- Front skin of a shaker's control panel. It keeps spills out of the keys and display windows, and users press the keys through it.
- Datum: middle of the panel's recess; x right, y up, z outward, mm.
- Recess: floor 257x74, corner radius 6.5, depth 1.4.
- Eight key plungers, 3 across, at x -6.5, 61, 80, 99 and y ±8.3. At rest their tips stand 0.4 above the floor; they travel 0.3.
- The film is glued to the painted floor; paint and adhesive hold it 0.3 off the plungers.
- Two tinted panes, 35x18, are bonded behind it at x -35.5 and 32, y 0. The displays behind them measure 30x14.
- A rocker switch at (-99, -14.5) passes through: body 27.2x11.7, flange 30.5x16.5 on top.
- Finger force about 7 N.
- Wiped with detergent and 70% ethanol, 4 to 40 °C.
- 2,000 a year.

A single polyester film without cuts round the keys leaves spills no way in there. PET stands ethanol and repeated flexing, and at 0.28 mm it gives under a finger.

The plungers stand 0.4 mm proud of the recess floor, so a flat film would rest on them and could hold keys down. Each key is therefore a raised pillow, 0.4 mm high and hollow behind, with a 12 mm square top and sides at 45°. It also shows the finger where to press. The hollow is only as deep as the plungers stand, so it is the 0.3 mm of paint and adhesive under the film that keeps it clear of them. Film and pillow together rise 0.68 mm, or 0.98 mm with paint and adhesive, below the rim of the 1.4 mm recess.

The pillows are formed over a tool first; outline and openings are then routed. The outline is 256 x 73 mm, which leaves 0.5 mm all round for fitting.

The window openings are 31 x 14 mm, so each pane has a 2 mm border for the bond. The switch opening is 27.9 x 12.4 mm, and the switch's flange covers its edge by at least 1.3 mm.

The model, in CadQuery:

```python
"""Overlay. z = 0 is the film's back, drawn on the recess floor without paint and adhesive."""

import cadquery as cq

PANEL_W = 256
PANEL_H = 73
PANEL_R = 6
FILM = 0.28
WINDOWS = [(-35.5, 0), (32, 0)]
WINDOW_W = 31
WINDOW_H = 14
KEYS, KEY, KEY_RISE = [(x, y) for x in (-6.5, 61, 80, 99) for y in (8.3, -8.3)], 12, 0.4
ROCKER_AT, ROCKER_CUT = (-99, -14.5), (27.5, 12)


def pillows(z):
    """The embossed keys."""
    keys = (
        cq.Sketch()
        .push(KEYS)
        .rect(KEY + 2 * KEY_RISE, KEY + 2 * KEY_RISE)
        .reset()
        .vertices()
        .fillet(1 + KEY_RISE)
        .reset()
    )
    return cq.Workplane("XY", origin=(0, 0, z)).placeSketch(keys).extrude(KEY_RISE, taper=45)


windows = (
    cq.Workplane("XY")
    .pushPoints(WINDOWS)
    .rect(WINDOW_W, WINDOW_H)
    .extrude(FILM)
    .edges("|Z")
    .fillet(1.2)
)
rocker = (
    cq.Workplane("XY")
    .center(*ROCKER_AT)
    .rect(ROCKER_CUT[0] + 0.4, ROCKER_CUT[1] + 0.4)
    .extrude(FILM)
    .edges("|Z")
    .fillet(0.8)
)

overlay = (
    cq.Workplane("XY")
    .rect(PANEL_W, PANEL_H)
    .extrude(FILM)
    .edges("|Z")
    .fillet(PANEL_R)
    .cut(windows)
    .cut(rocker)
    .union(pillows(FILM))
    .cut(pillows(0))
)

result = overlay
```
